A tractor's steering column tilts about a cross bolt and is locked by two toothed rings, each 60 outside and 44 inside. One ring is on the column. Your part carries the other and presses it home when the driver tightens a knob on the M10 cross bolt; loosened, it backs off 2 mm.

It must hold the bolt firmly, so that bolt and plate move together, and it must never turn itself. The only thing to brace against is the pedestal's foot, an 8 mm steel plate whose top is 49 below the bolt's axis. It can be slotted up to 30 wide. The column's end swings past 34 from the axis. Allow 90 N m on the lock for a driver pulling on the handlebar. We need 50 a year, for damp air.

The lock's torque has to reach the foot while the plate still slides 2 mm, which suits a tab standing in a slot. The part is a disc of 60, matching the ring, with a tab 24 wide pointing down. The disc clears the column's end by 4 mm.

The tab ends 56 below the axis, 7 mm deep in the foot and 1 mm short of its underside. There 90 N m become 1.7 kN. Bending where the tab leaves the disc is about 73 MPa, and the pressure in the slot about 58 MPa.

I laser cut it from 6 mm S235, weld on the toothed ring, and only then drill and tap the M10 hole, so that welding can't spoil the thread. Zinc plating follows. The bolt is spun through and locked with a jam nut only at assembly, with the plate in its slot.

The part in FreeCAD (millimetres):

```python
"""Pressure plate. The bolt is spun through its thread by the hexagon head, and a plain nut is jammed against it. Its tab slides in the pedestal's foot, and takes the column's torque there."""

import FreeCAD as App
import Part
from FreeCAD import Vector

TAB_SHORT = 1
PIVOT = (120, 57)
CHEEK_T = 6
PIVOT_D = 10
LOCK_RING = (60, 44, 6)
LOCK_TAB = 24

tab = Part.makeBox(LOCK_TAB, PIVOT[1] - TAB_SHORT, CHEEK_T, Vector(-LOCK_TAB / 2, TAB_SHORT - PIVOT[1], 0))
upright = [e for e in tab.Edges if abs(e.CenterOfMass.z - CHEEK_T / 2) < 0.01]
tab = tab.makeFillet(2, upright)

clamp = Part.makeCylinder(LOCK_RING[0] / 2, CHEEK_T).fuse(tab).removeSplitter()
clamp = clamp.cut(Part.makeCylinder(PIVOT_D / 2, CHEEK_T))

result = clamp
Part.show(result)
```
